A robot's base joint is driven through a large gear round its cable pipe. Design that gear; 3,000 are needed a year. Heights are from the top face of the reducer's input sleeve, on the common axis.

- The sleeve ends in a flange 186 mm across and 7.5 mm thick, with six M6 threads on a circle of 168. The gear is centred on it and drives it.
- The motor's pinion has module 3 and 20 teeth, stands 168 mm off the axis and covers heights -5 to 21. The gear has 92 teeth.
- A ball bearing, 120 × 150 × 16, lies at 32 to 48 and steadies the gear in the housing.
- A fixed pipe, 110 mm outside, passes through.
- The housing leaves 295 mm across for the teeth.
- Peak torque is 268 N m, at up to 820 rpm, in grease.

Gear, bearing journal and centring recess have to run true to each other, so I make them in one piece from hollow 42CrMo4 bar, already quenched and tempered. It is turned, drilled and ground, and hobbed last on the finished seats, so no later quench moves the teeth.

The teeth are 28 mm wide, from -4 to 24, and 25 mm of that meets the pinion. At 268 N m the tooth force is 268 / 0.138 = 1.9 kN. A recess 186 across and 4 deep drops over the sleeve's flange. Six M6 heads sit in counterbores 11 mm deep, which leaves 13 mm of steel under each and nothing standing above the gear.

A 128 mm shoulder sets the bearing at height 32 and touches only its inner ring. The 112 mm bore clears the fixed pipe by 1 mm all round.

CAD program (FreeCAD, mm):

```python
"""Centre gear."""

import math
import FreeCAD as App
import Part
from FreeCAD import Vector

Z = Vector(0, 0, 1)
LEAD = 0.5  # lead-in chamfer
PRESS = 0.01
CLEAR = 6.6
HEAD = 10
MODULE, TEETH = 3, 92
FACE = (-4, 24)
BACKLASH = 0.08  # off each gear's teeth: a pair runs free with its centres 0.22 too close


def polar(r, angle):
    return Vector(r * math.cos(math.radians(angle)), r * math.sin(math.radians(angle)), 0)


def half_tooth(module, teeth, r, backlash=BACKLASH):
    """Half the angle of a 20 degree involute tooth at radius r."""
    pitch, pressure = module * teeth / 2, math.radians(20)
    roll = math.acos(pitch * math.cos(pressure) / r)
    return (math.pi * module / 2 - backlash) / (2 * pitch) + math.tan(pressure) - pressure - math.tan(roll) + roll


# The turned blank, as (radius, z)
seat = (120 + PRESS) / 2
profile = [
    (141 - LEAD, -4), (141, -4 + LEAD), (141, 24 - LEAD), (141 - LEAD, 24),
    (64, 24), (64, 32 - LEAD), (64 - LEAD, 32),
    (seat, 32), (seat, 48 - LEAD), (seat - LEAD, 48),
    (56 + LEAD, 48), (56, 48 - LEAD), (56, LEAD), (56 + LEAD, 0),
    (93, 0), (93, -4 + LEAD), (93 + LEAD, -4),
]
points = [Vector(r, 0, z) for r, z in profile]
blank = Part.Face(Part.makePolygon(points + points[:1])).revolve(Vector(0, 0, 0), Z, 360)
# The seam of the revolve lies in a tooth gap, so that no tooth is split
blank.rotate(Vector(0, 0, 0), Z, 180 / TEETH)

# The gap between two teeth, on +x
pitch = MODULE * TEETH / 2
root, tip = pitch - 1.25 * MODULE, pitch + 1.05 * MODULE
flank = [polar(r, 180 / TEETH - math.degrees(half_tooth(MODULE, TEETH, r))) for r in (root, (root + tip) / 2, tip)]
other = [Vector(p.x, -p.y, 0) for p in flank]
edges = [Part.Arc(*flank).toShape()]
edges += Part.makePolygon([flank[2], Vector(tip + 1, 0, 0), other[2]]).Edges
edges += [Part.Arc(*other[::-1]).toShape(), Part.LineSegment(other[0], flank[0]).toShape()]
gap = Part.Face(Part.Wire(edges)).extrude(Vector(0, 0, FACE[1] - FACE[0] + 2))
gap.translate(Vector(0, 0, FACE[0] - 1))

# A tooth on +x
gaps = [gap.rotated(Vector(0, 0, 0), Z, (k + 0.5) * 360 / TEETH) for k in range(TEETH)]
gear = blank.cut(gaps)

# Counterbored screw holes in a face that looks up
holes = []
for k in range(6):
    at = polar(168 / 2, k * 60)
    sink = Part.makeCylinder((HEAD + 2) / 2, 11 + 1, at + Z * (24 - 11))
    through = Part.makeCylinder(CLEAR / 2, 24 - 11 + 2, at - Z)
    holes += [sink, through]

result = gear.cut(holes)
Part.show(result)
```
